Servo motor shaft, 3,000 a year. Datum: mounting face z = 0, z rearwards; sizes in mm.

- Output: 24 k6, z = -50 to 0, key 8 x 7 x 40 centred at -25, M8 centre thread.
- Lip seal on 30, z = 3 to 10.
- Front bearing: bore 30, z = 14.8 to 30.8, held by a 1.5 circlip in front.
- Rotor core and end plates: bore 34, z = 57 to 167, fitted hot from the rear; the core, z = 62 to 162, has a driving tab 6 wide and 2.6 high.
- Brake hub: bore 20, from z = 194, key 6 x 6 x 20 at 210.
- Rear bearing: bore 20, z = 232 to 246.
- Resolver rotor: bore 15, z = 246 to 272.3, key 3 x 3 x 14 at 258, then an M12 x 1 nut 6 thick.
- Magnet carrier: bore 8, from z = 279; a circuit board lies at 288.
- Loads: 43 N m peak, 1,000 N across at z = -25, brake 18 N m, 5,000 rpm.

Everything behind the front bearing goes on from the rear, so the diameters fall in that direction: 38, 34, 28, 20, 15, 12 and 8 mm. The 38 mm collar stops the front bearing on one side and the rotor's end plate on the other.

C45 is strong enough. Counting only a 20 mm core through the output keyway, 20 N m of bending and 43 N m of torque give about 54 MPa, which leaves room for the notch at the keyway's end.

The shaft is turned from bar, with its thin rear end held on a centre. The seal's track is induction hardened against the lip's wear, and all seats are ground in line. Grinding needs a centre at the output end too, and a plain M8 hole has none, so the hole's mouth has a 60° countersink 12 mm wide, which leaves 15.5 mm of thread. The step from 24 to 30 mm has a lead-in of its own. The seal is pushed on over it from the front, and the chamfer of the other steps, 0.5 mm at 45°, would start at 29 mm and could cut the lip; this one starts at 27 mm and rises at 30° to the axis, which takes 2.6 mm and ends before the seal.

All keyways lie on one side, so one clamping mills them. The core's keyway is 2.8 mm deep and runs out over the 28 mm neck, so the tabs slide in from behind. A 2 mm relief in front of the M12 nut lets it tighten fully on the resolver's rotor. The rear stub is 4.5 mm long and stops short of the board.

The part in CadQuery (millimetres):

```python
"""Shaft."""

import math
import cadquery as cq

PITCH = {3: 0.5, 4: 0.7, 5: 0.8, 6: 1, 8: 1.25}
TAP_DRILL = {3: 2.5, 4: 3.3, 5: 4.2, 6: 5, 8: 6.8}
DRILL_POINT = 140
LEAD_IN = 0.5
STACK_AT = 62
CORE_SEAT = 34
TAB_W = 6
BALANCE_T = 5
SHAFT_END_D, SHAFT_END_L = 24, 50
KEY = (8, 7, 40, 4)  # width, height, length, depth in the shaft
KEY_AT = -25
CENTRE_TAP = 19
CENTRE_MOUTH_D = 12  # of the 60 degree cone in the tapped hole's mouth, for the grinding centre
SEAL_LEAD_D, SEAL_LEAD_ANGLE = 27, 30  # the slope that opens the seal's lip: where it starts, and its angle to the axis
COLLAR_D = 38
NECK_D, NECK_AT = 28, 169
BRAKE_KEY = (6, 6, 20, 3.5)
BRAKE_KEY_AT = 210
RESOLVER_KEY = (3, 3, 14, 1.8)
RESOLVER_KEY_AT = 258
NUT_THREAD = 12
RELIEF_D, RELIEF_W = 10.4, 2
STUB_D, STUB_AT, STUB_L = 8, 279, 4.5
FRONT_BEARING = (30, 62, 16)  # 6206, slides in the flange
REAR_BEARING = (20, 47, 14)  # 6204, fixed
BEARING_FIT = 0.01  # k5 on the shaft
SPRING_AT = 12
SPRING_H = 2.8
REAR_BEARING_AT = 232
SHAFT_CLIP = (28.6, 1.5, 1.6)  # DIN 471 30: groove, ring, groove's width
BRAKE_HUB_AT = 194
RESOLVER_BORE = 15
POST_END_AT, RESOLVER_L, RESOLVER_HEAD = 268, 14, 4
RESOLVER_PROUD = 0.3  # the resolver's stator stands so far beyond the ends of the screw posts round it, so that its clamps press on it
FRONT_BEARING_AT = SPRING_AT + SPRING_H
REAR_BEARING_END = REAR_BEARING_AT + REAR_BEARING[2]
RESOLVER_AT = POST_END_AT + RESOLVER_PROUD - RESOLVER_L
NUT_AT = RESOLVER_AT + RESOLVER_L + RESOLVER_HEAD


def lean(depth, degrees):
    return depth * math.tan(math.radians(degrees))


def turned(*corners):
    """A section with corners (r, z), revolved about z."""
    return cq.Workplane("XZ").polyline(corners).close().revolve(360, (0, 0, 0), (0, 1, 0))


def ring(bore, outside, z0, z1):
    a, b = bore / 2, outside / 2
    return turned((a, z0), (b, z0), (b, z1), (a, z1))


def drill_depth(thread, depth):
    return depth + 1.6 * PITCH[thread]


def tapped_hole(thread, depth):
    """A blind tapped hole from z = 0 down, with the tap drill's run-on and point."""
    core, floor = TAP_DRILL[thread] / 2, drill_depth(thread, depth)
    return turned((0, 0), (thread / 2, 0), (thread / 2, -depth), (core, -depth), (core, -floor), (0, -floor - lean(core, 90 - DRILL_POINT / 2)))


CORE_SEAT_AT = STACK_AT - BALANCE_T
SHAFT_STEPS = [  # diameter, from, to
    (SHAFT_END_D, -SHAFT_END_L, 0),
    (FRONT_BEARING[0] + BEARING_FIT, 0, FRONT_BEARING_AT + FRONT_BEARING[2]),
    (COLLAR_D, FRONT_BEARING_AT + FRONT_BEARING[2], CORE_SEAT_AT),
    (CORE_SEAT, CORE_SEAT_AT, NECK_AT),
    (NECK_D, NECK_AT, BRAKE_HUB_AT),
    (REAR_BEARING[0] + BEARING_FIT, BRAKE_HUB_AT, REAR_BEARING_END - 0.5),
    (RESOLVER_BORE, REAR_BEARING_END - 0.5, NUT_AT - RELIEF_W - 1),
    (NUT_THREAD, NUT_AT - RELIEF_W - 1, STUB_AT),
    (STUB_D, STUB_AT, STUB_AT + STUB_L),
]
RELIEF_AT = NUT_AT - RELIEF_W - 1
CLIP_GROOVE_AT = FRONT_BEARING_AT - SHAFT_CLIP[2]
CORE_KEYWAY = (TAB_W, (CORE_SEAT - NECK_D) / 2 - 0.2, STACK_AT - TAB_W / 2 - 0.5)  # width, depth, start; it runs out at the rear
KEYWAYS = {"Shaft": (SHAFT_END_D, KEY, KEY_AT), "Brake": (REAR_BEARING[0], BRAKE_KEY, BRAKE_KEY_AT), "Resolver": (RESOLVER_BORE, RESOLVER_KEY, RESOLVER_KEY_AT)}
CENTRE_HOLE_D = 3


def shaft_outline():
    """Corners (r, z) from the output end to the rear, each step with its lead-in."""
    corners = []
    for (d, z0, z1), before, after in zip(SHAFT_STEPS, [(0,), *SHAFT_STEPS], [*SHAFT_STEPS[1:], (0,)]):
        corners += [(d / 2 - LEAD_IN, z0), (d / 2, z0 + LEAD_IN)] if before[0] < d else [(d / 2, z0)]
        corners += [(d / 2, z1 - LEAD_IN), (d / 2 - LEAD_IN, z1)] if after[0] < d else [(d / 2, z1)]
    return corners


def keyway_plane(d, depth, at):
    """The floor of a keyway on the shaft's +x side; its x runs along the shaft."""
    return cq.Plane((d / 2 - depth, 0, at), (0, 0, 1), (1, 0, 0))


end = STUB_AT + STUB_L
shaft = (
    turned(
        (0, lean(CENTRE_MOUTH_D / 2, 60) - SHAFT_END_L),
        (CENTRE_MOUTH_D / 2, -SHAFT_END_L),
        *shaft_outline(),
        (CENTRE_HOLE_D / 2, end),
        (0, end - lean(CENTRE_HOLE_D / 2, 60)),
    )
    .cut(turned((SEAL_LEAD_D / 2, 0), (COLLAR_D / 2, 0), (COLLAR_D / 2, lean((COLLAR_D - SEAL_LEAD_D) / 2, 90 - SEAL_LEAD_ANGLE))))  # the seal's lead-in
    .cut(ring(SHAFT_CLIP[0], COLLAR_D, CLIP_GROOVE_AT, FRONT_BEARING_AT))
    .cut(ring(RELIEF_D, COLLAR_D, RELIEF_AT, RELIEF_AT + RELIEF_W))
    .cut(tapped_hole(8, CENTRE_TAP).rotate((0, 0, 0), (1, 0, 0), 180).translate((0, 0, -SHAFT_END_L)))
)
for d, (w, _, length, depth), at in KEYWAYS.values():
    shaft = shaft.cut(cq.Workplane(keyway_plane(d, depth, at)).slot2D(length, w).extrude(depth))
w, depth, start = CORE_KEYWAY  # for the tabs of the rotor laminations
length = NECK_AT + w - start
shaft = shaft.cut(cq.Workplane(keyway_plane(CORE_SEAT, depth, start)).center(length / 2, 0).slot2D(length, w).extrude(depth))

result = shaft
```
